The underside of one folding quadcopter arm has to be closed over its motor and gearbox. From the rotor axis, with x outward and z up from the arm's underside (mm), the arm shell's rim lies at z 0.9 and steps up to 4.4 near the hinge; its flanks are 12 apart outside with 0.9 walls, and its bosses for 1.4 mm screws end 2 above the underside at (-32, 0), (-10, ±6.3) and (11.3, 0), and at z 5.5 at (-61.2, 0). A 3.9 hinge post passes at (-74.8, 5.7), the gearbox has a 3.4 boss down to z 0 on the axis round a turning shaft that ends at z 0.3, and the motor, which needs air, lies from x -10 to -27. A 2 g propeller guard clips on under the pod, the rotor lifts 0.35 N, and the yearly need is 500,000 of this hand.

Closing the shell's open side turns a channel into a box, which is what stiffens the arm. The cover is therefore a 0.9 mm ABS plate that follows the shell's outline and its step, held by five screws.

Each screw head sinks 1.1 mm into a boss, so it lies almost flush. Four bosses are 4.6 mm across; the one at the tip is trimmed to 3.5 mm along the arm, to fit between the 18.3 mm gearbox and the shell's wall. Four lips stand 0.1 mm inside the shell's walls and stop the long edges from sliding sideways between screws.

On the rotor axis a 3.6 mm pocket takes the gearbox's boss. Its floor bulges to 1.4 mm below the plate and keeps grit and fingers off the shaft end. Four oval vents, 3 x 1.6 mm, lie under the motor. The hinge bore is 4.2 mm, free on the post.

Two small hooks with a 1.3 mm gap take the guard. The mould's steel reaches each lip through a window in the plate, so the tool opens straight.

CAD program (CadQuery, mm):

```python
"""Rear arm cover A."""

import math
import cadquery as cq

WALL = 0.9
DRAFT = 1
LEAN = math.tan(math.radians(DRAFT))
SMALL_CLEAR = 1.6
SMALL_HEAD = 3
ARM_L, ARM_CRANK, CRANK_TURN = 74.8, 5.7, 137
ARM_HALF = 6
ROOT_Z = 3.5
EYE_R = 4.7
EYE_BORE = 4.2
STEP_X = -50.8
STEP_RUN = 3.2
STEP_SKEW = 25
POD_R = 10.5
TIP_X = 7.7
TIP_R = 6
ARM_SCREW_X, NECK_SCREW, TIP_SCREW_X = (-32, -61.2), (-10, 6.3), 11.3
SCREW_SEAT, LUG_R = 1.1, 2.3
VENT_SIZE = (3, 1.9)
LOW_VENT_X = (-13.8, -20.6)
LOW_VENT_Y = 1.9
GUARD_HOOK = (-2.2, 5.2)
DIMPLE_D, DIMPLE_DEPTH, POD_DIMPLE, ROOT_DIMPLE = 1.4, 0.2, (-6.2, 0), (-69, 1.4)
CUP_R = 9.15


def polar(r, angle, centre=(0, 0)):
    return centre[0] + r * math.cos(math.radians(angle)), centre[1] + r * math.sin(math.radians(angle))


def corner(before, at, after):
    """The circle (x, y, r) that rounds a corner of an anticlockwise outline; r is negative in a hollow corner."""
    point = cq.Vector(at[0], at[1])
    a = (cq.Vector(before[0], before[1]) - point).normalized()
    b = (cq.Vector(after[0], after[1]) - point).normalized()
    centre = point + (a + b).normalized() * (at[2] / math.sin(a.getAngle(b) / 2))
    return centre.x, centre.y, math.copysign(at[2], b.cross(a).z)


def outline(circles, z=0, inside=0):
    """The wire of a band that is drawn round the circles, set in by inside."""
    rims = [(cq.Vector(x, y), r - inside) for x, y, r in circles]
    normals = []
    for (a, ra), (b, rb) in zip(rims, rims[1:] + rims[:1]):
        turn = math.atan2(b.y - a.y, b.x - a.x) - math.acos((ra - rb) / (b - a).Length)
        normals.append(cq.Vector(math.cos(turn), math.sin(turn)))
    path = cq.Workplane("XY", origin=(0, 0, z))
    for k, (centre, r) in enumerate(rims):
        first, last = normals[k - 1], normals[k]
        middle = cq.Vector(last.y - first.y, first.x - last.x).normalized() * math.copysign(1, r)
        start, mid, end = (centre + way * r for way in (first, middle, last))
        path = path.lineTo(start.x, start.y) if k else path.moveTo(start.x, start.y)
        path = path.threePointArc((mid.x, mid.y), (end.x, end.y))
    return path.close().val()


def tiers(*levels):
    """A ruled loft through (circles, z, inside) levels."""
    return cq.Workplane(obj=cq.Solid.makeLoft([outline(*level) for level in levels], True))


def post(at, root, tip, d, lean=LEAN):
    """A boss, or the pin that cores a hole: d across at its tip, drafted toward its root."""
    height = abs(tip - root)
    return cq.Workplane(
        obj=cq.Solid.makeCone(d / 2 + height * lean, d / 2, height, cq.Vector(*at, root), cq.Vector(0, 0, tip - root))
    )


def flanks(x, y):
    """A place on both flanks of an arm."""
    return [(x, y), (x, -y)]


EYE = (-ARM_L, ARM_CRANK)
CRANK_SIN, CRANK_COS = math.sin(math.radians(CRANK_TURN)), math.cos(math.radians(CRANK_TURN))
KNEE_X = tuple(-ARM_L + (side * EYE_R + (side * ARM_HALF - ARM_CRANK) * CRANK_COS) / CRANK_SIN for side in (-1, 1))
BEAM = [
    corner(polar(1, CRANK_TURN, (KNEE_X[0], -ARM_HALF)), (KNEE_X[0], -ARM_HALF, 5), (0, -ARM_HALF)),
    (-4, -ARM_HALF + 2, 2),
    (-4, ARM_HALF - 2, 2),
    corner((0, ARM_HALF), (KNEE_X[1], ARM_HALF, 3), polar(1, CRANK_TURN, (KNEE_X[1], ARM_HALF))),
    (*EYE, EYE_R),
]
EGG = [(0, 0, POD_R - 0.4), (TIP_X, 0, TIP_R)]
NECK_SCREWS = flanks(*NECK_SCREW)
ARM_SCREWS = [((ARM_SCREW_X[0], 0), 0), ((ARM_SCREW_X[1], 0), ROOT_Z), *[(at, 0) for at in NECK_SCREWS], ((TIP_SCREW_X, 0), 0)]  # place, underside of the cover there


def under_step(outer_z, root_z, x=STEP_X, run=STEP_RUN):
    """All that lies under a face which steps, on the skew, from outer_z along the arm to root_z at its root."""
    profile = [(90, -40), (90, outer_z), (0, outer_z), (-run, root_z), (-60, root_z), (-60, -40)]
    return (
        cq.Workplane("XZ")
        .polyline(profile)
        .close()
        .extrude(70, both=True)
        .rotate((0, 0, 0), (0, 0, 1), -STEP_SKEW)
        .translate((x, 0, 0))
    )


def under_rim(drop=0):
    return under_step(WALL - drop, ROOT_Z + WALL - drop, STEP_X - 0.45 * drop)


def dimple(at, z):
    return post(at, z - 0.1, z + DIMPLE_DEPTH, DIMPLE_D - 2 * DIMPLE_DEPTH, 1)


def make_rear_cover_a():
    x, y = GUARD_HOOK
    cover = (
        tiers((BEAM, -0.5, 0.3), (BEAM, ROOT_Z + 2, 0.2))
        .union(tiers((EGG, -0.5, 0.3), (EGG, ROOT_Z + 2, 0.2)))
        .union(post((0, 0), ROOT_Z + 2, -0.5, 2 * POD_R - 0.6))
        .intersect(under_rim())
        .cut(under_rim(WALL))
    )

    # counterbored screw bosses, the cap over the rotor shaft and the guard hooks
    for at, z in ARM_SCREWS[:4]:
        cover = cover.union(cq.Workplane("XY", origin=(*at, z)).circle(LUG_R).extrude(SCREW_SEAT + WALL))
    tip_boss = (
        cq.Workplane("XY", origin=(TIP_SCREW_X, 0, 0.2))
        .circle(LUG_R)
        .extrude(SCREW_SEAT + WALL - 0.2)
        .intersect(tiers((EGG, -1, WALL + 0.05), (EGG, 3, WALL + 0.05 + 4 * LEAN)))
        .cut(cq.Workplane("XY", origin=(0, 0, -1)).circle(CUP_R + 0.1).extrude(4))
    )
    cap = post((0, 0), 0.2, -1.4, 5.2).faces("<Z").edges().fillet(0.6)
    hook_plane = cq.Workplane("XY", origin=(0, 0, -2.2))
    hook_stems = hook_plane.pushPoints(flanks(x + 1.15, y)).rect(1.1, 2.6).extrude(2.4)
    hook_lips = (
        cq.Workplane("XY", origin=(0, 0, -2.2)).pushPoints(flanks(x - 0.2, y)).rect(1.8, 2.6).extrude(0.9)
    )
    cover = cover.union(tip_boss).union(cap).union(hook_stems).union(hook_lips)

    # locating lips inside the shell's walls
    cover = cover.union(
        cq.Workplane("XY", origin=(0, 0, 0.5))
        .pushPoints([at for x0 in (-45, -30) for at in flanks(x0 + 2.5, ARM_HALF - WALL - 0.5)])
        .rect(5, 0.8)
        .extrude(WALL + 0.7)
    )

    # The steel that forms each guard hook's lip comes through the cover.
    cover = cover.cut(
        cq.Workplane("XY", origin=(0, 0, -1.3))
        .pushPoints(flanks(x - 0.4, y))
        .rect(2, 2.8)
        .extrude(WALL + 1.4)
    )
    cover = cover.cut(dimple(POD_DIMPLE, 0)).cut(dimple(ROOT_DIMPLE, ROOT_Z))
    cover = cover.cut(cq.Workplane("XY", origin=(0, 0, -0.5)).circle(1.8).extrude(WALL + 0.6))
    for at, z in ARM_SCREWS:
        recess = cq.Workplane("XY", origin=(*at, z - 0.5)).circle(SMALL_HEAD / 2).extrude(SCREW_SEAT + 0.5)
        clearance = cq.Workplane("XY", origin=(*at, z)).circle(SMALL_CLEAR / 2).extrude(3)
        cover = cover.cut(recess).cut(clearance)

    vents = (
        cq.Workplane("XY", origin=(0, 0, -0.1))
        .pushPoints([at for vent in LOW_VENT_X for at in flanks(vent, LOW_VENT_Y)])
        .ellipse(VENT_SIZE[0] / 2, VENT_SIZE[1] / 2 - 0.15)
        .extrude(ROOT_Z + 2)
    )
    eye = cq.Workplane("XY", origin=(*EYE, -0.1)).circle(EYE_BORE / 2).extrude(ROOT_Z + 2)
    return cover.cut(vents).cut(eye)


result = make_rear_cover_a()
```
